- Connects a robot's right hip roll shaft to its thigh.
- Datum: where the roll axis (fore and aft) crosses the leg's vertical axis.
- Roll shaft: 20 mm, its front end 37 mm ahead, with a 5 mm upright cross hole 30 mm ahead. The inner ring of its bearing ends 20 mm ahead.
- Hip pitch axis: sideways, 30 mm below. A 12 mm shaft with a 4 x 4 x 16 mm key lies 22 to 40 mm outboard, and is fixed to this link. Its key points 55° up from the rear.
- The thigh turns on a 20 x 32 x 7 mm bearing, 33 to 40 mm outboard on that axis. The thigh's inner face is 31 mm outboard.
- The hip housing has a 20 mm radius round the roll axis. Its front face is 22 mm ahead, with a 28 mm opening round the shaft. Its rear flange starts 15 mm behind the datum.
- The leg swings 15° inward and 30° outward, past a fixed plate end of 10.5 mm radius round the vertical axis, 44 to 51 mm below the datum.
- Torque: 22 N m on either axis.
- One robot needs one, so 4 a year.

Two axes at right angles, 30 mm apart in height, meet in this piece, so it is milled from solid 7075 with no joint between them. The key decides the alloy: 22 N m at 6 mm radius is 3,670 N on 1.5 x 12 mm, or 204 MPa.

The front hub is 14 mm long and slips over the roll shaft. A 5 mm cross pin carries the torque, 1,100 N at each side. The hub's collar stops 0.2 mm short of the bearing, so the pin alone sets its place.

From the hub an arm 10.5 mm thick runs back beside the housing and ends 2 mm before its flange. A 20 mm spigot on the arm carries the thigh's bearing. The spigot is bored for the hip shaft, which gives that shaft its full 18 mm of seat without making the arm thicker.

The arm's lower inner edge is bevelled 4 x 6 mm. With the leg 15° inward, a square corner would strike the fixed plate end.

CAD program (FreeCAD, mm):

```python
"""Right roll link."""

import FreeCAD as App
import Part
from FreeCAD import Vector
from math import acos, atan2, cos, dist, radians, sin, tan

HIP_DROP, HIP_OUT = 30, 68  # from the roll axis to the middle of the thigh on the pitch axis
HIP_RANGE = (-100, 30)
LEAD = 0.4  # lead-in of seats, bores and shaft ends
ROLL_BEARING_BORE, ROLL_BEARING_WIDTH, ROLL_BEARING_SPLIT = 20, 7, 23.8
LEG_BEARING_BORE = 12
KEY_RISE = {2: 1, 3: 1.4, 4: 1.8, 5: 2.3}
KEY = 4
BARREL_R, BARREL_HALF, BARREL_LIP = 20, 22, 2
ROLL_HUB = (-37, -23)
ROLL_ARM_X, ROLL_ARM_Z, ROLL_ARM_BACK = (20, 30.5), (-43, -10), 13
THIGH_HALF = 37
PLATE_T = 9
PLATE_X = THIGH_HALF - PLATE_T
CROSS_PIN = 5
ROLL_FLOAT = 0.2

X = Vector(1, 0, 0)
Y = Vector(0, 1, 0)


class Hub:
    def __init__(self, x, z, r):
        self.x, self.z, self.r = x, z, r


def Outline(y, *nodes):
    """A closed outline at y, anticlockwise, through corners (x, z), rounded corners (x, z, r) and round each Hub."""
    points = []
    for k, node in enumerate(nodes):
        if isinstance(node, Hub):
            ends = [(nodes[k - 1], 1), (nodes[(k + 1) % len(nodes)], -1)]
            a, b = [atan2(p[1] - node.z, p[0] - node.x) + s * acos(node.r / dist(p[:2], (node.x, node.z))) for p, s in ends]
            arc = [Vector(node.x + node.r * cos(t), y, node.z + node.r * sin(t)) for t in (a, a + (b - a) % radians(360) / 2, b)]
            points.append((arc, 0))
        else:
            points.append(([Vector(node[0], y, node[1])], node[2] if len(node) > 2 else 0))
    runs = []
    for k, (run, r) in enumerate(points):
        if r:
            corner = run[0]
            u = (points[k - 1][0][-1] - corner).normalize()
            v = (points[(k + 1) % len(points)][0][0] - corner).normalize()
            half = acos(u.dot(v)) / 2
            middle = (u + v).normalize()
            run = [corner + u * (r / tan(half)), corner + middle * (r / sin(half) - r), corner + v * (r / tan(half))]
        runs.append(run)
    edges = []
    for a, b in zip(runs, runs[1:] + runs[:1]):
        if len(a) == 3:
            edges.append(Part.Arc(*a).toShape())
        if (a[-1] - b[0]).Length > 1e-6:
            edges.append(Part.LineSegment(a[-1], b[0]).toShape())
    return Part.Face(Part.Wire(edges))


def Bore(d, depth, place, normal, lead):
    """A hole down from a face at the place, with a 90 degree lead-in."""
    down = normal * -1
    mouth = Part.makeCone(d / 2 + lead, d / 2, lead, place, down)
    return mouth.fuse(Part.makeCylinder(d / 2, depth - lead, place + down * lead, down))


def CrossHole(d, length, place):
    """A hole along z, as far to one side of the place as to the other."""
    return Part.makeCylinder(d / 2, length, place - Vector(0, 0, length / 2))


ROLL_PIN_Y = sum(ROLL_HUB) / 2
ROLL_SEAT_Y = BARREL_LIP - BARREL_HALF
HIP_KEY = 90 + sum(HIP_RANGE) / 2  # counted from the rear toward the top
LINK_END = HIP_OUT - PLATE_X


def make_left_roll_link():
    """Its spigot carries the thigh's inner bearing and lengthens the seat of the hip shaft."""
    (inner, outer), (foot, top) = ROLL_ARM_X, ROLL_ARM_Z
    heel = [(inner, foot + 6), (inner + 4, foot), (outer, foot)]  # the bevel passes the fixed plate end
    hub = Outline(
        ROLL_HUB[0], (*heel[0], 8), *heel[1:], (outer, top + 6, 8), Hub(0, 0, BARREL_R), (0, -BARREL_R - 2, 8)
    ).extrude(Y * (ROLL_HUB[1] - ROLL_HUB[0]))
    arm = Outline(ROLL_HUB[1], *heel, (outer, top, 1), (inner, top, 1)).extrude(Y * (ROLL_ARM_BACK - ROLL_HUB[1]))

    # stands off the inner ring, so that the pin alone places the link
    roll_end = ROLL_SEAT_Y - ROLL_FLOAT
    collar = Part.makeCylinder((ROLL_BEARING_SPLIT - 0.3) / 2, roll_end - ROLL_HUB[1], Vector(0, ROLL_HUB[1], 0), Y)

    # bears on the inner ring
    shoulder_x = LINK_END - ROLL_BEARING_WIDTH
    shoulder = Part.makeCylinder((ROLL_BEARING_SPLIT - 0.3) / 2, shoulder_x - outer, Vector(outer, 0, -HIP_DROP), X)
    # 6804 journal
    journal = Part.makeCylinder(ROLL_BEARING_BORE / 2, ROLL_BEARING_WIDTH, Vector(shoulder_x, 0, -HIP_DROP), X)

    link = hub.multiFuse([arm, collar, shoulder, journal]).removeSplitter()

    link = link.cut(Bore(ROLL_BEARING_BORE, ROLL_SEAT_Y - ROLL_HUB[0], Vector(0, roll_end, 0), Y, LEAD))
    link = link.cut(CrossHole(CROSS_PIN, 2 * BARREL_R + 8, Vector(0, ROLL_PIN_Y, 0)))
    link = link.cut(Bore(LEG_BEARING_BORE, LINK_END - inner, Vector(LINK_END, 0, -HIP_DROP), X, LEAD))

    keyway = Part.makeBox(
        LINK_END - inner, LEG_BEARING_BORE / 2 + KEY_RISE[KEY], KEY, Vector(inner, 0, -HIP_DROP - KEY / 2)
    )
    keyway.rotate(Vector(0, 0, -HIP_DROP), X, HIP_KEY)
    link = link.cut(keyway)

    screw_hole = Part.makeCylinder(2, ROLL_ARM_BACK, Vector((inner + outer) / 2, 0, -HIP_DROP), Y)
    return link.cut(screw_hole).removeSplitter()


part = make_left_roll_link()

result = part.mirror(Vector(0, 0, 0), X)
Part.show(result)
```
